- Output of a 90:1 strain wave gear: takes torque from a flexing sleeve to the customer's link. Depths d run rearward from the output face, in mm.
- Link: eight M4 screws on a 30 circle, up to 9 deep; centred by a rim 0.9 wide and 1 high, 40 inside or 20 outside.
- Sleeve: 178 teeth, 0.36 thick on a 44.4 pitch circle, 30 degree flanks, tips on 44.76; pushed out 0.24 at two crests. It spans d = 12.2 to 32.2, and may creep 0.3 forward. This part has 180 teeth.
- Bearings, 50 bore: d = 8.4 to 15.4 and 18.6 to 25.6; inner rings 55.1 outside.
- Housing front at d = 8.5; fixed ring at d = 28.5.
- Rotating screw heads inside reach d = 7.9 within radius 10.5, and d = 10 within radius 19.5.
- 3 N m peak, 1 kg payload, 100 N axially.
- 50 a year.

Disc, journal and teeth are one resin print, made face down so that journal and teeth stand upright without support. Resin also forms the 0.42 mm tooth gaps.

The 180 teeth lie on a 45 mm pitch circle, 6 mm long, and end at a ledge that stops the sleeve. Behind them the bore opens to 46.4 mm to clear it.

The journal is 49.8 mm, which leaves 0.1 mm a side for epoxy. Twelve small ribs reach 50.08 mm and centre the bearings. A collar of 53 mm bears only on the inner ring. At the rear a groove takes a flat-wire retaining ring, a second hold against the 100 N pull; only 1.05 mm of wall is left under it.

The disc is 67 mm across. Two grooves, 1 mm wide and 1.2 deep, take either of the link's rims without adding length. Heat-set inserts don't suit resin, so hexagonal pockets hold bonded M4 nuts behind 4.3 mm of wall.

CAD program (CadQuery, mm):

```python
"""Output ring.

Built about z, from the journal's rear end at z = 0 to the output face at z = 27.9, so z = 27.9 - d.
Names that end in _Z are levels from the motor's flange, which lies at d = 38.5.
"""

from math import cos, radians, sin, tan
import cadquery as cq

DEPTH = 30
MOUNT_SETBACK = 8.5  # of the housing's mounting inserts, behind its front face
FLOOR_Z = 5  # the fixed ring stands here
KEEPER_PLAY = 0.1  # between each bearing's outer ring and the keeper screws, which reach in through the housing's sides
LEAD_IN = 0.5
EDGE_BREAK = 0.3
GLUE_PLAY = 0.2  # of the bonded seats, on the diameter
M3 = 3
DISC_D = 67  # flush with the housing's flats, so the host's bracket ends at the housing's front
DISC_T = 7.5
DISC_GAP = 1  # to the housing's front
DISC_EDGE = 0.4
SPIGOT_D = 40  # outer centring feature
RECESS_D = 20  # inner centring feature
GROOVE_W = 1
GROOVE_DEPTH = 1.2
GROOVE_EDGE = 0.2
BOLT_CIRCLE = 30
BOLTS = 8
BOLT_HOLE = 4.3  # close clearance for M4; the link's screws reach 7.5 to 9 into the face
BOLT_WALL = 4.3  # in front of the nuts that are bonded in behind these holes
COLLAR_D = 53  # bears on the inner ring only
CEILING_Z = 31.6  # the disc's inside passes 1 over the cap screws' heads
RIBS, RIB_D, RIB_CRUSH = 12, 1, 0.08  # the ribs centre it in the bearings, and leave room for the epoxy
SKIRT_BORE = 46.4  # running room round the flexspline
CLIP_BORE = 48.5
CLIP_D = 53
CLIP_GROOVE, CLIP_EDGE = 1, 1.3  # the groove's width, and the journal beyond it
MODULE = 0.25
OUTPUT_TEETH = 180
FLANK_ANGLE = 30
ADDENDUM = 0.18  # the tips pass each other at the short axis
DEDENDUM = 0.3
OUTPUT_GAP = 0.42  # width on the pitch circle: the mesh bears 0.1 of run-out or of error on the radius
FLEX_W = 20
OUTPUT_FACE = 6
END_PLAY = 0.6  # of the flexspline, between the ledges that stop its creep
LEDGE_D, LEDGE_T = 42, 1
RING_PITCH_R = MODULE * OUTPUT_TEETH / 2
BEARING_BORE = 50
BEARING_W = 7
NUT_AF = 7
NUT_PLAY = 0.3
MOUNT_Z = DEPTH - MOUNT_SETBACK
BEARING_GAP = M3 + 2 * KEEPER_PLAY  # the keeper screws, on the inserts' axes, reach in here
SEAT_Z = MOUNT_Z - BEARING_GAP / 2 - BEARING_W
COLLAR_Z = SEAT_Z + 2 * BEARING_W + BEARING_GAP
OUTPUT_Z = SEAT_Z - CLIP_GROOVE - CLIP_EDGE  # rear end of the journal
FLEX_Z = FLOOR_Z + LEDGE_T + END_PLAY / 2
MESH_Z = FLEX_Z + FLEX_W + END_PLAY / 2 - OUTPUT_FACE  # rear end of the output's teeth
DISC_Z = DEPTH + DISC_GAP
FACE_Z = DISC_Z + DISC_T


def polar(radius, angle, across=0.0):
    """The point at this radius and angle, moved square to the radius by across."""
    a = radians(angle)
    return radius * cos(a) - across * sin(a), radius * sin(a) + across * cos(a)


def toothing(teeth, pitch_r, width, below, above):
    """Outline of outward teeth, or of a ring's gaps, that are this wide on their pitch circle; the first lies on the x axis."""
    slope = tan(radians(FLANK_ANGLE))
    corners = [(h, side * (width / 2 - h * slope)) for h, side in ((-below, -1), (above, -1), (above, 1), (-below, 1))]
    return [polar(pitch_r + h, 360 * k / teeth, across) for k in range(teeth) for h, across in corners]


def rim(part, diameter, z):
    """The circular edges of this diameter, about the axis, at this level."""
    return [e for e in part.edges("%CIRCLE").vals() if abs(e.radius() - diameter / 2) < 1e-3 and (e.Center() - cq.Vector(0, 0, z)).Length < 1e-3]


seat, mesh, collar, disc, ceiling, face = (z - OUTPUT_Z for z in (SEAT_Z, MESH_Z, COLLAR_Z, DISC_Z, CEILING_Z, FACE_Z))
journal_r, root_r = (BEARING_BORE - GLUE_PLAY) / 2, RING_PITCH_R + DEDENDUM

# Journal for the two 6810 bearings, collar and disc
output = (
    cq.Workplane("XZ")
    .polyline([
        (SKIRT_BORE / 2, 0), (journal_r, 0), (journal_r, collar), (COLLAR_D / 2, collar), (COLLAR_D / 2, disc), (DISC_D / 2, disc),
        (DISC_D / 2, face), (0, face), (0, ceiling), (LEDGE_D / 2, ceiling), (LEDGE_D / 2, mesh), (SKIRT_BORE / 2, mesh),
    ])
    .close()
    .revolve(360, (0, 0, 0), (0, 1, 0))
)
# Grooves that make the two centring features
for inner_d in (SPIGOT_D, RECESS_D - 2 * GROOVE_W):
    output = output.cut(
        cq.Workplane("XY", origin=(0, 0, face)).circle(inner_d / 2 + GROOVE_W).circle(inner_d / 2).extrude(-GROOVE_DEPTH)
    )
# Groove for the retaining ring
output = output.cut(
    cq.Workplane("XY", origin=(0, 0, seat - CLIP_GROOVE)).circle(CLIP_D / 2).circle(CLIP_BORE / 2).extrude(CLIP_GROOVE)
)
output = output.newObject(rim(output, DISC_D, face)).chamfer(DISC_EDGE)
output = output.newObject(rim(output, 2 * journal_r, 0) + rim(output, SKIRT_BORE, 0)).chamfer(EDGE_BREAK)
output = output.newObject(
    [e for d in (RECESS_D, SPIGOT_D, SPIGOT_D + 2 * GROOVE_W) for e in rim(output, d, face)]
).chamfer(GROOVE_EDGE)

# Centring ribs
output = output.union(
    cq.Workplane("XY", origin=(0, 0, seat))
    .polarArray((BEARING_BORE + RIB_CRUSH - RIB_D) / 2, 180 / RIBS, 360, RIBS)
    .circle(RIB_D / 2)
    .extrude(collar - seat)
)

bolt_angles = [360 * k / BOLTS for k in range(BOLTS)]
output = output.cut(
    cq.Workplane("XY", origin=(0, 0, ceiling))
    .pushPoints([(0, 0)] + [polar(BOLT_CIRCLE / 2, a) for a in bolt_angles])
    .circle(BOLT_HOLE / 2)
    .extrude(face - ceiling)
)

# Pockets for eight ISO 4032 M4 nuts, as resin takes no heat-set inserts
output = output.cut(
    cq.Workplane("XY", origin=(0, 0, ceiling))
    .pushPoints([cq.Location(cq.Vector(*polar(BOLT_CIRCLE / 2, a)), cq.Vector(0, 0, 1), a + 30) for a in bolt_angles])
    .polygon(6, (NUT_AF + NUT_PLAY) / cos(radians(30)))
    .extrude(face - BOLT_WALL - ceiling)
)
output = output.edges("%LINE").filter(lambda e: abs(e.Center().z - ceiling) < 1e-3).chamfer(EDGE_BREAK)

# Mouth, then the teeth up to the ledge
output = output.cut(
    cq.Workplane(obj=cq.Solid.makeCone(root_r + EDGE_BREAK, root_r - LEAD_IN, LEAD_IN + EDGE_BREAK, cq.Vector(0, 0, mesh)))
)
output = output.cut(
    cq.Workplane("XY", origin=(0, 0, mesh))
    .polyline(toothing(OUTPUT_TEETH, RING_PITCH_R, OUTPUT_GAP, ADDENDUM, DEDENDUM))
    .close()
    .extrude(OUTPUT_FACE)
)

result = output
```
